When a robot joint loses power, a pin rises beside its motor shaft and must catch something on that shaft. This part is what it catches.

Datum: the shaft's axis, and the face of the lower friction ring as z = 0.

- It lies loose on a 22 mm shaft between two friction rings, 30 mm outside and 22.4 mm inside. They let it slip at up to 1.9 N m.
- The pin's shank is 4 mm thick, 30 mm from the axis, and always there. The part must spin past it.
- On the pin is a collar of 10 mm. It lies below z = −0.5 mm in running and fills z = 0 to 2 mm when raised.
- The pin must catch within a quarter turn, in either direction, at up to 2,525 rpm.
- Low inertia, as it takes the blow. 6,000 a year.

A quarter turn means four arms. They end at a radius of 27.5 mm, 0.5 mm short of the shank, while the collar reaches in to 25 mm. So the arms pass the pin freely until the collar rises between two of them.

The plate is 1.5 mm thick, and the 2 mm collar covers it fully. The hub is 30 mm across like the friction rings, with a 22.2 mm hole that turns freely on the shaft.

The arms taper from 4.5 to 2 mm. That keeps weight off the tips and lets each arm give like a spring. At the slip torque a tip takes 1.91 / 0.027 = 71 N, and the arm bends with about 180 MPa. The blow is far harder. At 2,525 rpm, or 264 rad/s, the plate's inertia of 1.5 kg mm² holds 0.5 × 1.5e-6 × 264² = 0.052 J, or 52 N mm, and an arm's stiffness is about 2,000 N/mm. If one arm takes it all, its tip sees 71 + √(71² + 2 × 52 × 2,000) = 530 N, and the arm about 1,350 MPa. Soft sheet would stay bent, so I use spring steel sheet that comes hardened and tempered to a tensile strength of about 1,700 MPa, and round the roots to 4.5 mm.

It is a flat outline, cut from sheet by laser, and needs no bends.

CAD program (CadQuery, mm):

```python
"""Large brake plate."""

import math
import cadquery as cq

STAR_THICK, STAR_ARMS = 1.5, 4  # brake plate
CLUTCH_PLAY = 0.1
BRAKE_ANGLE = 90
PIN_D = 4
PIN_GAP = 0.5


def make_brake_plate(tail, pin_r, lining_d, arm):
    """The pin's collar rises between two of its arms, which are light and tapered so that they take the blow as springs.
    Between its linings it slips at 1.9 (shoulder), 1 (elbow) and 0.35 N m (wrist): above the loaded arm's weight, and under the gear's peak"""
    hub, tip = lining_d / 2, pin_r - PIN_D / 2 - PIN_GAP

    def radius(edge):
        return math.hypot(edge.Center().x, edge.Center().y)

    star = cq.Workplane("XY").circle(hub).extrude(STAR_THICK)
    spoke = (
        cq.Workplane("XY")
        .polyline([(hub - 1, -arm[0] / 2), (tip, -arm[1] / 2), (tip, arm[1] / 2), (hub - 1, arm[0] / 2)])
        .close()
        .extrude(STAR_THICK)
    )
    for i in range(STAR_ARMS):
        angle = BRAKE_ANGLE + (i + 0.5) * 360 / STAR_ARMS
        star = star.union(spoke.rotate((0, 0, 0), (0, 0, 1), angle))

    star = star.edges("|Z").filter(lambda e: abs(radius(e) - hub) < 0.01 and abs(e.Center().y) > 0.01).fillet(arm[0])
    star = star.edges("|Z").filter(lambda e: radius(e) > tip).fillet(0.6)
    return star.faces(">Z").workplane(origin=(0, 0, 0)).hole(tail + 2 * CLUTCH_PLAY)


result = make_brake_plate(
    tail=22,
    pin_r=30,
    lining_d=30,
    arm=(4.5, 2),  # of the brake plate: width at root and tip
)
```
